- Steadies the lower edge of a plastic side cover on a mobile robot.
- It stands on a steel floor plate, 5 thick, whose edge lies 22 outside the bracket's outer face. The cover hangs just beyond that edge.
- A rubber socket snaps into a 12 mm hole, 45 above the plate, facing outward. A ball stud on the cover clicks into it with 20 N.
- Once the robot is built, the bracket can be screwed only from under the plate, which has 4.5 mm holes 22 apart, 20 behind the bracket's outer face.
- Worst load: a knee against the cover, 200 N inward at the socket.
- Dry factory, 5 to 40 °C.
- 1600 a year.

A small folded angle does this: an upright for the socket and a foot for the screws. The foot points inward, because the space outside belongs to the stud.

The knee decides the thickness. 200 N at 41 above the foot makes 8.2 N m at the bend. With 40 of width and 4 mm of S235 that is 77 MPa, and the socket moves by only a few tenths of a millimetre, so the cover feels firm.

The upright is 61 high, which leaves 10 of metal above the 12 mm hole. The foot is 30 long. Its two holes are tapped M4, as nobody can hold a nut up there, and 4 mm of thread is plenty for the load. It is laser-cut, folded once with an inside radius of 4, then tapped. The free corners are rounded by 3 for the hands that reach in beside it.

The model, in OpenSCAD:

```openscad
// Cover bracket.

$fn = 96;

FLOOR_Z = 30;
FLOOR_T = 5;
FLOOR_TOP = FLOOR_Z + FLOOR_T;
STUD_HOLE = 12;
STUD_LOW = 80;
BRACKET_T = 4;
COVER_FEET = [[-11, 20], [11, 20]];

eps = 0.1;

// A rectangle from the origin with its corner there rounded.
module round_corner(size, r) {
    hull() {
        translate([r, r]) circle(r);
        translate([r, 0]) square([size.x - r, size.y]);
        translate([0, r]) square([size.x, size.y - r]);
    }
}

// The section of a bent sheet: an upright along y and a foot along x.
module bent(height, foot, t) {
    r = t < 6 ? t : 8;
    difference() {
        round_corner([foot, height], r + t);
        translate([t, t]) round_corner([foot, height], r);
    }
}

// A strip centred on x = 0 that ends at y = length with two rounded corners.
module round_end(width, length, r) {
    hull() {
        translate([-width / 2, -eps]) square([width, length - r + eps]);
        for (side = [-1, 1])
            translate([side * (width / 2 - r), length - r]) circle(r);
    }
}

// Its upright's outer face is y = 0 and its foot points to +y.
// feet: tapped M4; holes: [x, z, d] in the upright; corner: the radius of the foot's corners.
module angle_bracket(width, height, foot, feet, holes = [], t = BRACKET_T, corner = 3) {
    difference() {
        intersection() {
            rotate([90, 0, 90])
                linear_extrude(width, center = true) bent(height, foot, t);
            // the upright's top corners
            translate([0, foot + eps, 0]) rotate([90, 0, 0])
                linear_extrude(foot + 2 * eps) round_end(width, height, 3);
            // the foot's corners
            translate([0, 0, -eps])
                linear_extrude(height + 2 * eps) round_end(width, foot, corner);
        }
        for (p = feet)
            translate([p.x, p.y, -eps]) cylinder(d = 4, h = t + 2 * eps);
        for (p = holes)
            translate([p[0], -eps, p[1]]) rotate([-90, 0, 0])
                cylinder(d = p[2], h = t + 2 * eps);
    }
}

z = STUD_LOW - FLOOR_TOP;

angle_bracket(40, z + 16, 30, COVER_FEET, [[0, z, STUD_HOLE]]);
```
